Each port of a laboratory valve is threaded in aluminium, but the reagent must not touch the metal. This small part is the port's floor and carries the liquid on to a ceramic plate. Depths are from the port's mouth.

- Thread: 1/4-28, core about 5.5, cut to 7 deep.
- Below it: a plain bore of 5.30.
- Fitting: flat nose 5.2 across, seals at 6.35 deep.
- Ceramic plate: at 10.5, with a PTFE washer on it, 5.3 outside and 2.8 bore once squeezed to 0.8.
- The fitting's thrust, 315 N, must squeeze that washer and not get lost in the bore.
- The part stays in place when the fitting is unscrewed.
- Passage: no narrower than 1.524.
- Liquid: reagents at up to 7 bar.
- Six per valve, 4,800 a year.

Two seals depend on this piece, one on each end, so both ends are faced flat. PCTFE resists the reagents and creeps far less than PTFE under steady load. It is turned from rod, which at 4,800 a year needs no mould.

Length is what the stack leaves: 10.5 - 6.35 - 0.8 = 3.35. The bore of 1.6 is just over the passage.

The upper part is 5.39 across, 0.09 over its bore, yet still passes the thread's core. Its top 0.65 stands in the threaded zone, so only a band about 1 mm long grips. That holds the insert when the fitting comes out, but lets most of the thrust through to the washer. The lower 1.7 is a 5.28 pilot that starts it straight.

The lower edge is chamfered by 0.3 to lead it in. That end bears on the washer with about 11 mm², so the whole 315 N would make about 29 MPa there. The band keeps back its share: at a modulus of 1.4 GPa it presses on its bore with about 30 MPa over 17 mm², and at a friction of 0.25 that holds some 125 N. The other 190 N make about 17 MPa on the washer, still far above the liquid's 0.7.

The part in FreeCAD (millimetres):

```python
"""Port insert. z = 0 is the port's flat floor."""

import FreeCAD as App
import Part
from FreeCAD import Vector

MOUTH = 0.3  # length of the taper at the pilot's upper end, and chamfer of the lower edge
PORT_DEEP = 6.35  # the 1/4-28 port's depth of 1/4 inch, from its mouth down to the flat floor
STATOR_DEEP = 10.5  # under each port's mouth
PORT_WASHER = (2.8, 5.3, 0.8)  # 3 x 5 x 1 as sold; the insert squeezes it out to the seat's wall and the fitting's thrust keeps it so, with its bore clear of the passage
INSERT_SEAT = 5.3  # under the thread's core, so that the insert passes the thread freely
INSERT_GRIP = 0.09  # interference
INSERT_PILOT = (INSERT_SEAT - 0.02, 1.7)  # diameter, length; only the band above it grips, so that the fitting's thrust reaches the washer
INSERT_BORE = 1.6
INSERT_L = STATOR_DEEP - PORT_WASHER[2] - PORT_DEEP

grip_r = (INSERT_SEAT + INSERT_GRIP) / 2
pilot_r = INSERT_PILOT[0] / 2
pilot_top = INSERT_PILOT[1] - INSERT_L

body = Part.makeCylinder(grip_r, -pilot_top, Vector(0, 0, pilot_top))
body = body.multiFuse([
    Part.makeCone(pilot_r, grip_r, MOUTH, Vector(0, 0, pilot_top - MOUTH)),
    Part.makeCylinder(pilot_r, INSERT_PILOT[1] - 2 * MOUTH, Vector(0, 0, MOUTH - INSERT_L)),
    Part.makeCone(pilot_r - MOUTH, pilot_r, MOUTH, Vector(0, 0, -INSERT_L)),
])
body = body.cut(Part.makeCylinder(INSERT_BORE / 2, INSERT_L + 2, Vector(0, 0, -INSERT_L - 1)))

result = body.removeSplitter()
Part.show(result)
```
